A resolver's round stator, 52.4 mm across, must be turned to its electrical zero in its bore and then held there against a shoulder, by three of these parts spaced at 120°. Take the housing's rear face and the shaft axis as datum: each part has one M3 screw in that face, 35 mm from the axis, and the stator has a groove 2.5 mm wide, with its floor at 24.4 mm radius and its front flank 0.3 mm behind the face. The press on the flank should be at least 15 N per part over all tolerances, at up to 100 °C; 36,000 are needed a year.

The groove's flank stands 0.3 mm above the screw face, so a flat spring can make the force: screwed down flat, it is lifted at its tip and pushes the stator onto its shoulder. No bend has to be held to size.

The part is blanked from 0.5 mm hard 301 strip, which is springy and doesn't rust. It is a fork with two toes, 14 to 28° to each side of the screw, so three clamps press at six places round the stator. The toes reach in to about 24.7 mm radius, deep in the groove but 0.3 mm clear of its floor.

The estimated force is 48 N per clamp at 580 MPa, and 19 N at the worst tolerances; both are to be tested. With the screw slack, the stator turns under the toes; tightening it locks the setting. All corners are rounded, by 0.8 mm at the toes and the fork's root and 2 mm elsewhere.

CAD program (FreeCAD, mm):

```python
"""Resolver clamp."""

import FreeCAD as App
import Part
from FreeCAD import Vector
from math import cos, radians, sin, tan

CLEAR = {3: 3.4, 4: 4.5, 5: 5.5}
CLAMP_CIRCLE = 70
CLAMP_T = 0.5
CLAMP_HEEL = (40, 5)
CLAMP_CORNER = 2
CLAMP_TOE, CLAMP_FORK, CLAMP_SHOULDER, TOE_ANGLES, TOE_CORNER = 24.9, 29, 31, (14, 28), 0.8


def outline(points):
    """A face through (x, y, radius) corners; the third number rounds that corner."""
    corners = [Vector(x, y, 0) for x, y, _ in points]
    arcs = []
    for i, corner in enumerate(corners):
        radius = points[i][2]
        back = (corners[i - 1] - corner).normalize()
        ahead = (corners[(i + 1) % len(corners)] - corner).normalize()
        half = back.getAngle(ahead) / 2
        setback = radius / tan(half)
        middle = (back + ahead).normalize() * (radius / sin(half) - radius)
        arcs.append((corner + back * setback, corner + middle, corner + ahead * setback))
    edges = []
    for i, arc in enumerate(arcs):
        edges.append(Part.LineSegment(arcs[i - 1][2], arc[0]).toShape())
        edges.append(Part.Arc(*arc).toShape())
    return Part.Face(Part.Wire(edges))


def polar(r, angle):
    return r * cos(radians(angle)), r * sin(radians(angle))


CLAMP_HALF = [(*CLAMP_HEEL, CLAMP_CORNER), (*polar(CLAMP_SHOULDER, TOE_ANGLES[1]), CLAMP_CORNER), (*polar(CLAMP_TOE, TOE_ANGLES[1]), TOE_CORNER),
              (*polar(CLAMP_TOE, TOE_ANGLES[0]), TOE_CORNER), (*polar(CLAMP_FORK, TOE_ANGLES[0]), TOE_CORNER)]
CLAMP_PLAN = [*CLAMP_HALF, *[(x, -y, r) for x, y, r in reversed(CLAMP_HALF)]]


def make_resolver_clamp():
    """A spring fork, screwed flat on the housing; the flank of the resolver's groove lifts its two toes, which press with 48 N at 580 MPa, and with 19 N at the least."""
    tab = outline(CLAMP_PLAN).extrude(Vector(0, 0, CLAMP_T))
    hole = Part.makeCylinder(CLEAR[3] / 2, CLAMP_T + 2, Vector(CLAMP_CIRCLE / 2, 0, -1))
    return tab.cut(hole)


result = make_resolver_clamp()
Part.show(result)
```
